Design the track for the lines that cross a robot's elbow joint. They lie as a U round the reducer, and the U rolls as the joint turns 285°.

- Datum: the joint's axis and the fixed deck's face, heights from the deck.
- Lines: sleeves of 7.5 and 7 mm, each paired with a 6 mm air tube. They come up through a slot in the 12 mm deck, 10 mm wide at 53.4 mm radius and 35° to each side of its middle. They must be held about 23 mm behind the deck's face.
- Inside: reducer and adapter, 93 mm across up to 22 mm; then a stop of 45.8 mm radius up to 58 mm.
- Outside: a fixed 120 mm bore up to 29.5 mm, then a turning wall of 121 mm bore.
- Above: a turning rib at 73 mm, on which the upper run lies. That run leaves outward, its underside at 59.5 mm.
- Three M3 threads in the deck at 53.4 mm radius, 60°, 180° and 300° from the slot's middle.
- Greased, indoors; 1,500 a year.

Lines that roll past a stop and a turning wall need a smooth channel between them. A ring-shaped trough in PA6 gives one that is tough and slides well, and at 1,500 a year one mould makes channel, slots and anchor together.

- **Channel:** 8.8 mm wide at the floor, on 53.4 mm radius, too narrow for a sleeve and its air tube to slip side by side.
- **Inner wall:** 72 mm high, 1 mm under the turning rib. It shields the lines from reducer and stop over the whole loop.
- **Outer wall:** only 52 mm high, so the upper run leaves over it with 7.5 mm to spare.
- **Sections:** 1.4 mm walls on a 2.4 mm floor. They must fit between 46.5 and 60 mm radius.
- **Anchor:** a tongue reaches 25 mm down through the deck's slot, and the lines are tied to it. The floor is open on both sides of it.

The walls lean by 1 in 100 to leave the mould. Countersinks hide the three screw heads below the floor.

The part in CadQuery (millimetres):

```python
"""Elbow guide."""

import math
import cadquery as cq


def polar(r, angle):
    return r * math.cos(math.radians(angle)), r * math.sin(math.radians(angle))


CLEAR = {3: 3.4, 4: 4.5, 5: 5.5, 6: 6.6, 8: 9, 10: 11}
GAP = 1  # between two links
AIR_D = 6
POWER_D = {"Waist": 9, "Shoulder": 7.5, "Elbow": 7.5, "Roll": 5}
TRACK_R, CHANNEL = {"Waist": 77.5, "Shoulder": 64, "Elbow": 53.4}, {"Waist": 10.5, "Shoulder": 8.8, "Elbow": 8.8}
LOOP_H, GUIDE_FLOOR, GUIDE_WALL, GUIDE_SLOPE = 73, 2.4, 1.4, 0.01
GUIDE_H = {"Waist": (LOOP_H - GAP, LOOP_H - GAP), "Shoulder": (LOOP_H - GAP, 52), "Elbow": (LOOP_H - GAP, 52)}  # inner and outer wall
GUIDE_SCREWS, SUNK_HEAD, SUNK_BY = (60, 180, 300), 6.72, 0.2  # degrees from the slot; ISO 10642 M3
TONGUE_T = 2.4
TONGUE_L = 25
TIE_DEPTH = 23.5
TIE_W = 8.1
TIE_H = 4.8
track_bend = lambda d: 3.35 * d
feed_reach = lambda joint, anchor: anchor / 2 + AIR_D + POWER_D[joint] / 2 + track_bend(POWER_D[joint])  # along the track, until the lines lie flat
SLOT_HALF = {joint: math.degrees((feed_reach(joint, TONGUE_T) - 3) / r) for joint, r in TRACK_R.items()}


def sector(r0, r1, half):
    """The outline of a piece of a ring, half degrees to each side of +x."""
    return (
        cq.Workplane("XY")
        .moveTo(*polar(r0, -half))
        .lineTo(*polar(r1, -half))
        .threePointArc((r1, 0), polar(r1, half))
        .lineTo(*polar(r0, half))
        .threePointArc((r0, 0), polar(r0, -half))
        .close()
    )


def revolved(profile):
    """The solid of revolution of (radius, height) corners about the z axis."""
    return cq.Workplane("XZ").polyline(profile).close().revolve(360, (0, 0), (0, 1))


def guide_channel(joint):
    """(radius, height) down the trough's inner wall, over its floor and up its outer wall."""
    r, half, (inner, outer) = TRACK_R[joint], CHANNEL[joint] / 2, GUIDE_H[joint]
    return [(r - half - GUIDE_SLOPE * inner, inner), (r - half, GUIDE_FLOOR), (r + half, GUIDE_FLOOR), (r + half + GUIDE_SLOPE * outer, outer)]


def guide_openings(joint):
    """The floor's slots on both sides of the tongue, which lies on +x, and its countersunk holes."""
    r, half, rim = TRACK_R[joint], CHANNEL[joint] / 2, GUIDE_FLOOR - SUNK_BY
    slots = (
        sector(r - half + 0.1, r + half - 0.1, SLOT_HALF[joint])
        .extrude(GUIDE_FLOOR)
        .cut(cq.Workplane("XY").rect(200, TONGUE_T).extrude(GUIDE_FLOOR))
    )
    hole = revolved([
        (0, 0),
        (CLEAR[3] / 2, 0),
        (CLEAR[3] / 2, rim - (SUNK_HEAD - CLEAR[3]) / 2),
        (SUNK_HEAD / 2, rim),
        (SUNK_HEAD / 2, GUIDE_FLOOR),
        (0, GUIDE_FLOOR),
    ]).val()
    holes = (
        cq.Workplane("XY")
        .pushPoints([polar(r, a) for a in GUIDE_SCREWS])
        .eachpoint(lambda loc: hole.moved(loc))
    )
    return slots.union(holes)


joint = "Elbow"

(a, _), (b, _), (c, _), (d, _) = channel = guide_channel(joint)
r, (inner, outer) = TRACK_R[joint], GUIDE_H[joint]
tongue_w = TIE_W + 2 * GUIDE_SLOPE * (TIE_DEPTH - TIE_H)
narrowing = 2 * GUIDE_SLOPE * TONGUE_L
tongue = (
    cq.Workplane("XY", origin=(r, 0, -TONGUE_L))
    .rect(tongue_w - narrowing, TONGUE_T - narrowing)
    .workplane(offset=TONGUE_L)
    .rect(tongue_w, TONGUE_T)
    .loft(ruled=True)
)
trough = (
    revolved([*channel, (d + GUIDE_WALL, outer), (c + GUIDE_WALL, 0), (b - GUIDE_WALL, 0), (a - GUIDE_WALL, inner)])
    .cut(guide_openings(joint))
    .union(tongue)
)

result = trough
```
